A T-shaped control aerial has to be carried behind the tail of an indoor quadcopter, clear of metal, and survive being hit. Its two wire arms are 1.2 mm thick and span 64 mm across the craft; its stem ends 5 mm below the arms' centre and is 1.9 mm thick over the last 2.4 mm, below a thicker sleeve, and a 0.8 mm lead leaves the stem's end. The tail is a metal strip, 4.4 mm wide and 2 mm thick, its end corners rounded to 1.2 mm, with a 2.2 mm hole 3.5 mm before its end. From that hole at the strip's underside, the arms' centre lies 9.1 mm back and 11.9 mm up, and the stem leans back 40°. Another fitting ends 3.3 mm ahead of the hole, up to 3.6 mm above the strip's underside; higher up, its two posts lean back to 1.1 mm ahead of the hole. An M2 screw and nut are available. Quantity: 2,000 a year.

TPU lets the aerial fold back in a crash and return. The holder is a fork: a crossbar with a closed eye near each end, 21.4 mm apart over the outside, steadies the thin arms where they would whip. The arms are bowed and threaded through, so they cannot jump out. The stem presses into a seat 0.2 mm tight, open at the back for the lead.

A neck 3.9 mm thick joins the crossbar to a body that slips over the strip's end. Its pocket matches the strip in width and thickness, so one screw is enough to stop it turning.

A thread in TPU this shallow would be weak, so the nut sits in a hexagonal recess 1.6 mm deep, flush below, and bears on the metal strip. The screw's head then squeezes only 1.4 mm of plastic. A round scallop in the neck makes room for head and key.

It is injection moulded, parted on its plane of symmetry, with slides for the pocket, seat, screw and nut. The seat's slide also fills the gap between the eyes, which the mould's halves could not release.

CAD program (CadQuery, mm):

```python
"""Dipole fork. The strip's hole, at the strip's underside, is at (0, 31.5, 13); +y points back and +z up."""

import math
import cadquery as cq

PLATE_Z, PLATE_T = 13, 2
PLATE_TOP = PLATE_Z + PLATE_T
M2_CLEAR = 2.2
NUT_FLATS = 4
DRAFT = 0.75
GRIP = 0.2  # a seat in TPU is this much narrower than what it holds
TAIL_W = 4.4
TAIL_END = 35
FORK_SCREW_Y = 31.5
DIPOLE_AT = (0, 40.6, 24.9)
DIPOLE_LEAN = 40
DIPOLE_D = 1.2
FORK_HALF, FORK_EYE_W, FORK_EYE_D, FORK_T, FORK_BAR = 10.7, 1.7, 3, 2.2, (2.6, 5.5)
FORK_NECK_D = 3.9
FORK_STEM_D = 1.9
FORK_SEAT = 7.5
FORK_SCALLOP = 3.7
FORK_GUSSET, FORK_CORNER = (4.3, 3), 0.9
FORK_FRONT, FORK_REAR, FORK_W, FORK_Z, FORK_TOP = 28.6, 37, 6.4, 11.4, 16.4
DIPOLE_PLANE = cq.Plane(
    DIPOLE_AT, (1, 0, 0), (0, math.sin(math.radians(DIPOLE_LEAN)), math.cos(math.radians(DIPOLE_LEAN)))
)

(near, far), (wide, deep), inner = FORK_BAR, FORK_GUSSET, FORK_HALF - FORK_EYE_W
across = cq.Plane(DIPOLE_AT, DIPOLE_PLANE.yDir, (1, 0, 0))  # x across the fork, y up its neck
face = cq.Plane(DIPOLE_AT, (1, 0, 0), DIPOLE_PLANE.yDir * -1)  # x along the dipole, y up the neck


def corners(x, y, depth):
    """What lies between a round and its sharp corner, at (x, y) and (-x, y) on the fork's face."""
    r = FORK_CORNER
    mid = r * (1 - math.sqrt(0.5))
    return (
        cq.Workplane(face)
        .moveTo(x, y)
        .lineTo(x, y + r)
        .threePointArc((x - mid, y + mid), (x - r, y))
        .close()
        .extrude(depth, both=True)
        .mirror("YZ", union=True)
    )


def stem_seat():
    """The seat that grips the dipole's stem, open at the back for its lead."""
    r = (FORK_STEM_D - GRIP) / 2
    return (
        cq.Workplane(DIPOLE_PLANE)
        .moveTo(r, 0)
        .lineTo(r + 0.05, 3)
        .lineTo(-r - 0.05, 3)
        .lineTo(-r, 0)
        .threePointArc((0, -r), (r, 0))
        .close()
        .extrude(-FORK_SEAT)
    )


def nut_seat():
    return (
        cq.Workplane("XY", origin=(0, FORK_SCREW_Y, FORK_Z))
        .polygon(6, (NUT_FLATS + 0.1) / math.cos(math.pi / 6))
        .extrude(PLATE_Z - FORK_Z)
    )


crossbar = (
    cq.Workplane(across)
    .center(0, -(near + far) / 2)
    .rect(FORK_T + 0.3, far - near)
    .extrude(FORK_HALF, both=True, taper=DRAFT)
)

# closed eyes
eye_plane = cq.Workplane(across).workplane(offset=inner)
eyes = (
    eye_plane.circle(FORK_EYE_D / 2)
    .extrude(FORK_EYE_W)
    .union(eye_plane.center(0, -(near + 0.5) / 2).rect(FORK_T, near + 0.5).extrude(FORK_EYE_W))
    .cut(cq.Workplane(across).workplane(offset=inner).circle(DIPOLE_D / 2).extrude(FORK_EYE_W))
    .mirror("YZ", union=True)
)

# the neck spreads into the crossbar
gusset = (
    cq.Workplane(DIPOLE_PLANE)
    .workplane(offset=-near)
    .polyline([
        (wide, -FORK_T / 2),
        (wide, FORK_T / 2),
        (0, FORK_NECK_D / 2),
        (-wide, FORK_T / 2),
        (-wide, -FORK_T / 2),
        (0, -FORK_NECK_D / 2),
    ])
    .close()
    .extrude(near - far - deep)
    .intersect(
        cq.Workplane(face)
        .polyline([
            (wide, 0),
            (wide, -far),
            (1.2, -far - deep),
            (-1.2, -far - deep),
            (-wide, -far),
            (-wide, 0),
        ])
        .close()
        .extrude(FORK_NECK_D, both=True)
    )
)
neck = cq.Workplane(DIPOLE_PLANE).workplane(offset=-near).circle(FORK_NECK_D / 2).extrude(-9.9)

foot = (
    cq.Workplane("XY", origin=(0, 0, FORK_Z))
    .polyline([
        (FORK_W / 2, FORK_FRONT),
        (FORK_W / 2, FORK_REAR - 2),
        (1.5, FORK_REAR),
        (-1.5, FORK_REAR),
        (-FORK_W / 2, FORK_REAR - 2),
        (-FORK_W / 2, FORK_FRONT),
    ])
    .close()
    .extrude(FORK_TOP - FORK_Z)
    .edges("|Z")
    .edges("not <Y")
    .fillet(1)
    .edges("|Z")
    .edges("<Y")
    .fillet(0.4)
)

tail = (
    cq.Workplane("XY", origin=(0, (FORK_FRONT - 1 + TAIL_END) / 2, PLATE_Z))
    .rect(TAIL_W, TAIL_END - FORK_FRONT + 1)
    .extrude(PLATE_T)
    .edges("|Z")
    .edges(">Y")
    .fillet(1.2)
)
scallop = cq.Workplane("XY", origin=(0, FORK_SCREW_Y, FORK_TOP)).circle(FORK_SCALLOP / 2).extrude(6)
screw_hole = (
    cq.Workplane("XY", origin=(0, FORK_SCREW_Y, PLATE_TOP)).circle(M2_CLEAR / 2).extrude(FORK_TOP - PLATE_TOP)
)

result = (
    crossbar.union(eyes)
    .union(corners(inner, -near, FORK_T / 2))  # the crossbar's corners are round, inside
    .cut(corners(FORK_HALF, -far, FORK_T))  # and outside
    .union(gusset)
    .union(neck)
    .union(foot)
    .cut(stem_seat())
    .cut(tail)
    .cut(scallop)
    .cut(screw_hole)
    .cut(nut_seat())
)
```
